This part holds a driven wheel's shaft on the side of a golf trolley's frame and joins the gearbox to it; 2,400 are needed a year. Measured outwards from the frame's face, the shaft's two 6002 bearings (15 x 32 x 9 mm) sit at 5 to 14 and 63 to 72 mm, a 35 x 7 mm shaft seal starts at 76, and the wheel's rotating parts begin at 86.8; the gearbox ends level with the face, with a 36 mm pilot standing 2 mm proud and four M5 threads on a 25.5 mm radius, while the frame has a 61 mm hole and four M5 threads on a 36.5 mm radius, turned 45 degrees from the gearbox's. The wheel puts 320 N on the shaft as much as 143 mm from the face, in rain and grit, and the body leaves a 41 mm opening from 11 mm outwards.

The bearings need one true bore, and the frame needs a wide foot. That makes a flanged tube: a flange 84 mm across and 6 thick, and a barrel of 40 mm that passes the body's opening.

Turned from solid bar, over four fifths of the metal would become chips. So it is gravity die cast in A356 and turned all over.

The 32 mm bore runs straight from a shoulder at 5 mm to the seal's seat at 76. The shoulder stops the inner bearing, and a circlip groove just beyond 72 mm keeps the outer one in. Round the bearings the barrel's wall is 4 mm. At its root the wheel's load gives 320 N x 137 mm / 3,710 mm³ = 12 MPa, so stiffness and casting set the wall, not strength.

The gearbox's screw heads, 9.5 mm across, clear the barrel by 0.75 mm. It ends at 83 mm, almost 4 short of the wheel's parts.

The model, in build123d:

```python
"""Axle housing. z runs outwards from the trolley's centre plane; the frame's face lies at z = 107."""

import math
from build123d import *

GEARBOX_PILOT = 36
GEARBOX_SCREW_R = 25.5
FLANGE_D, FLANGE_T, FLANGE_SCREW_R = 84, 6, 36.5
HOUSING_D, HOUSING_END = 40, 190
BEARING_X = (112, 170)  # 6002, 15 x 32 x 9
SEAL_X, SEAL_D = 183, 35  # DIN 3760, 15 x 35 x 7
PLATE_X, PLATE_T = 102, 5
PLATE_OUT = PLATE_X + PLATE_T


def outline(corners, inset=0, at=Plane.XY, eased=False):
    """A closed line through corners (a, b, radius), moved in by inset (one number, or one a corner). Eased corners are parabolas that start "radius" from the corner."""
    points, n = [Vector(*c[:2]) for c in corners], len(corners)
    turn = math.copysign(1, sum(points[i - 1].cross(points[i]).Z for i in range(n)))
    ways = [(points[(i + 1) % n] - points[i]).normalized() for i in range(n)]
    moved, backs, bends = [], [], []
    for i, (corner, d) in enumerate(zip(corners, inset if isinstance(inset, list) else [inset] * n)):
        a, b, r = ways[i - 1], ways[i], corner[2] if len(corner) > 2 else 0
        bends.append(math.atan2(a.cross(b).Z, a.dot(b)) * turn)
        moved.append(points[i] + Vector(-a.Y - b.Y, a.X + b.X) * (turn * d / (1 + a.dot(b))))
        slope = math.tan(bends[i] / 2)
        backs.append(r and (max(r - d * slope, 0.4) if eased else max(r * abs(slope) - d * slope, 0.4 * abs(slope))))
    room = [min(1, 0.96 * (moved[(i + 1) % n] - moved[i]).length / (backs[i] + backs[(i + 1) % n] + 1e-9)) for i in range(n)]
    ends, edges = [], []
    for i, p in enumerate(moved):
        back = backs[i] * min(room[i - 1], room[i])
        ends.append((p + (moved[i - 1] - p).normalized() * back, p + (moved[(i + 1) % n] - p).normalized() * back))
    for i, (a, b) in enumerate(ends):
        if backs[i]:
            edges.append(Edge.make_bezier(a, moved[i], b) if eased else Edge.make_tangent_arc(a, moved[i] - a, b))
        edges.append(Edge.make_line(b, ends[(i + 1) % n][0]))
    return Wire(edges).moved(at.location)


def turned(profile, angle=360):
    """Corners (r, z, radius) turned about z."""
    return Solid.revolve(Face(outline(profile, at=Plane.XZ)), angle, Axis.Z)


def housing_profile():
    face, bore = PLATE_OUT, 16
    outside = [(FLANGE_D / 2 - 0.5, face), (FLANGE_D / 2, face + 0.5), (FLANGE_D / 2, face + FLANGE_T), (HOUSING_D / 2, face + FLANGE_T), (HOUSING_D / 2, HOUSING_END - 0.5), (HOUSING_D / 2 - 0.5, HOUSING_END)]
    groove = BEARING_X[1] + 9  # DIN 472, 32 x 1.2
    inside = [(SEAL_D / 2 + 0.5, HOUSING_END), (SEAL_D / 2, HOUSING_END - 1), (SEAL_D / 2, SEAL_X), (bore + 0.5, SEAL_X), (bore, SEAL_X - 1), (bore, groove + 1.4), (16.85, groove + 1.4), (16.85, groove + 0.1), (bore, groove + 0.1), (bore, BEARING_X[0]), (13.5, BEARING_X[0]),
              (13.5, face + 2.2), (GEARBOX_PILOT / 2, face + 2.2), (GEARBOX_PILOT / 2, face + 0.5), (GEARBOX_PILOT / 2 + 0.5, face)]
    return outside + inside


with BuildPart() as housing:
    add(turned(housing_profile()))
    with Locations((0, 0, PLATE_OUT + FLANGE_T)):
        with PolarLocations(FLANGE_SCREW_R, 4, 45):
            Hole(2.75, FLANGE_T)
        with PolarLocations(GEARBOX_SCREW_R, 4):
            Hole(2.75, FLANGE_T)

result = housing.part
```
